A screw terminal for one power cable, copper or aluminium, 6 AWG to 300 kcmil (up to 16 mm over the strands), at 225 A. Three go in each box, so 4,500 a year.

Datum: the fixing bolt's axis, on the flat copper foot that the terminal sits on. The foot is 30 mm wide. An M8 bolt with an 18 mm washer holds the terminal down and is tightened with a socket from above.

The cable comes in from the left, parallel to the foot. A moulded pocket stops the terminal from turning; it is 28.6 mm wide and runs from 44 mm left of the axis to 16 mm right. The cover is 135 mm above the foot.

The cable is clamped from above by an M18 x 1.5 screw, 32 mm long, with a 5 mm chamfer at its nose. It is tightened to 42 N m and must be able to close on the thinnest cable.

Every feature except the holes fits one constant section, so the lug is sawn from a 6061-T6 extrusion in 28 mm lengths, then drilled, tapped and tinned. Aluminium suits both kinds of cable once tinned.

The section is an L: a tang 7 mm thick for the bolt, and a barrel 28 mm long and 46 mm high. The barrel starts 13 mm from the bolt's axis, which leaves 4 mm beside the washer for the socket.

The bore is 19 mm, with its floor 8 mm above the foot, just over the tang. Above it 19 mm of metal holds the M18 thread. The thread runs on into the bore to 5 mm above the floor, so the chamfered nose can go nearly all the way down.

At 42 N m the screw presses with about 42 / (0.2 x 0.018) = 11.7 kN. The walls beside the bore, 2 x 4.5 x 28 = 252 mm², carry that at 46 MPa.

CAD program (build123d, mm):

```python
"""Phase lug. The origin is on the fixing bolt's axis, on the foot; y points up from the foot, and the cable comes in from -x."""

from collections import namedtuple
from build123d import *

Lug = namedtuple("Lug", "width tang tang_t barrel height bore bore_at screw pitch screw_l nose key socket stud_hole")
PHASE = Lug(28, 26, 7, 28, 46, 19, 17.5, 18, 1.5, 32, 5, 10, 12, 8.4)


def at_y(y):
    """Sketch plane in x and z, at height y; it faces down to the foot."""
    return Plane.XZ.offset(-y)


def lug_section(size):
    """The extrusion, about the stud hole."""
    right, left = size.tang / 2, -size.tang / 2 - size.barrel
    with BuildSketch() as sketch:
        Polygon((left, 0), (right, 0), (right, size.tang_t), (-right, size.tang_t), (-right, size.height), (left, size.height), align=None)
        fillet(sketch.vertices(), 1.5)
    return sketch.sketch


def screw_x(size):
    return -(size.tang + size.barrel) / 2


def tap_end(size):
    """The thread runs past the bore's middle, so that the screw's nose reaches the floor."""
    return size.bore_at - size.bore / 2 + size.nose


size = PHASE

with BuildPart() as part:
    extrude(lug_section(size), amount=size.width / 2, both=True)
    with Locations(Plane.YZ), Locations((size.bore_at, 0)):
        Hole(size.bore / 2)
    with Locations(Plane.XZ):
        Hole(size.stud_hole / 2)
    with BuildSketch(at_y(size.height)):
        with Locations((screw_x(size), 0)):
            Circle(size.screw / 2)
    extrude(amount=size.height - tap_end(size), mode=Mode.SUBTRACT)

result = part.part
```
